A sleeve round a pipette's nose pushes the used tip off. Datum: the underside of the nose's flange, which stops the sleeve upward; depths in mm below it.

- Nose: Ø14.5 down to 8.5, hexagon 12 across flats to 16.3, Ø7.6 at 22, tapering to Ø5.45 at 84.5.
- Tip rim at 87.5: Ø5.6 inside, Ø6.6 outside. Leave a gap at rest.
- Travel 6.5 down; 45 N.
- Pusher leg ends at 0, from 11.8 to 17 behind the axis. Its fork, 2.6 × 4.4, hangs down centred 14.9 behind. Barbs at 3.2 spread to 5.5 wide, lift the sleeve, and are pinched to release it.
- Handle room down to 8.5: radius 11.8 round the axis, merging into radius 7.8 centred 11 behind.
- From 37 down it must enter a 12 mm tube.
- Steam at 121 °C, ethanol.
- 30,000 a year.

The tube is as slim as the nose allows: Ø8.2 at the end and Ø10.4 at the top of its taper, with 1.2 mm walls and about 0.2 mm round the nose. Its end stops 1.8 mm above the tip. The Ø5.8 bore there is smaller than the tip's rim, so the sleeve bears on about 7.8 mm²; 45 N gives 5.8 MPa.

Higher up it swells into an oval, 21.8 × 19.1 mm at the rim, to pass the hexagon and reach back to the pusher. The leg stands on the sleeve's wall, so the main load doesn't bend the lug behind it.

That lug is 3 mm thick, with a 2.9 × 4.6 mm slot for the fork. Each barb catches 0.45 mm under it, and the slot's mouth flares to guide the fork back in.

Polypropylene bears both steam and ethanol. The long taper lets one core draw out of the moulding.

The part in CadQuery (millimetres):

```python
"""Ejector sleeve.

Z runs up from the sleeve's lower end, so the brief's datum is at sleeve_l = 85.7; +X points behind the axis.
sleeve_z, core_z and pusher_z are heights above the tip's lower end.
"""

from math import radians, tan
import cadquery as cq

draft = 0.5
slope = tan(radians(draft))
tip_length = 50
tip_gap = 1.8
sleeve_z = tip_length + tip_gap
core_z = 140
flange_t = 2.5
sleeve_end_d, sleeve_bore, sleeve_wall = 8.2, 5.8, 1.2
bulb = [(62.3, -5.2, 5.2, 5.2), (67.9, -8.1, 12.2, 8.6), (70.7, -8.8, 12.5, 9.3)]
pusher_z = core_z - flange_t
sleeve_l = pusher_z - sleeve_z
fork_x = 14.9
fork_t = 2.6
fork_w = 4.4
lug_t, lug_outline = 3, [(8.5, 6.8), (18, 3.8), (18, -3.8), (8.5, -6.8)]


def bulb_sections(inset):
    """Outlines of the ejector sleeve from its neck to its rim."""
    z, front, back, half = bulb[-1]
    grow = (sleeve_l - z) * slope * 2
    rows = [(z + inset * 0.4, *rest) for z, *rest in bulb] + [(sleeve_l, front - grow, back + grow, half + grow)]
    return [
        cq.Wire.makeEllipse(
            (back - front) / 2 - inset,
            half - inset,
            cq.Vector((back + front) / 2, 0, z),
            cq.Vector(0, 0, 1),
            cq.Vector(1, 0, 0),
        )
        for z, front, back, half in rows
    ]


neck_h, neck_r = bulb[0][0], bulb[0][2]

# takes the pusher's fork, and spreads into the rim
lug = (
    cq.Workplane("XY", origin=(0, 0, sleeve_l - lug_t))
    .polyline(lug_outline[::-1])
    .close()
    .extrude(lug_t)
    .edges("|Z")
    .edges(">X")
    .fillet(1.8)
)

# the mouth flares on three sides; the fourth is the leg's seat
flare, flare_h = 0.5, 0.8
mouth_t, mouth_w = fork_t + 0.3, fork_w + 0.2
mouth = (
    cq.Workplane("XY", origin=(fork_x + flare / 2, 0, sleeve_l))
    .rect(mouth_t + flare, mouth_w + 2 * flare)
    .workplane(offset=-flare_h)
    .center(-flare / 2, 0)
    .rect(mouth_t, mouth_w)
    .workplane(offset=flare_h - lug_t)
    .rect(mouth_t, mouth_w)
    .loft(ruled=True)
)

sleeve = (
    cq.Workplane(obj=cq.Solid.makeCone(sleeve_end_d / 2, neck_r, neck_h))
    .faces("<Z")
    .edges()
    .fillet(0.8)
    .union(cq.Workplane(obj=cq.Solid.makeLoft(bulb_sections(0), True)))
    .union(lug)
)
sleeve = (
    sleeve.edges()
    .filter(lambda e: abs(e.Center().z - (sleeve_l - lug_t)) < 0.01 and e.geomType() not in ("LINE", "CIRCLE"))
    .fillet(0.6)
)

result = (
    sleeve
    .cut(cq.Workplane(obj=cq.Solid.makeCone(sleeve_bore / 2, neck_r - sleeve_wall, neck_h + sleeve_wall * 0.4)))
    .cut(cq.Workplane(obj=cq.Solid.makeLoft(bulb_sections(sleeve_wall), True)))
    .cut(mouth)
)
```
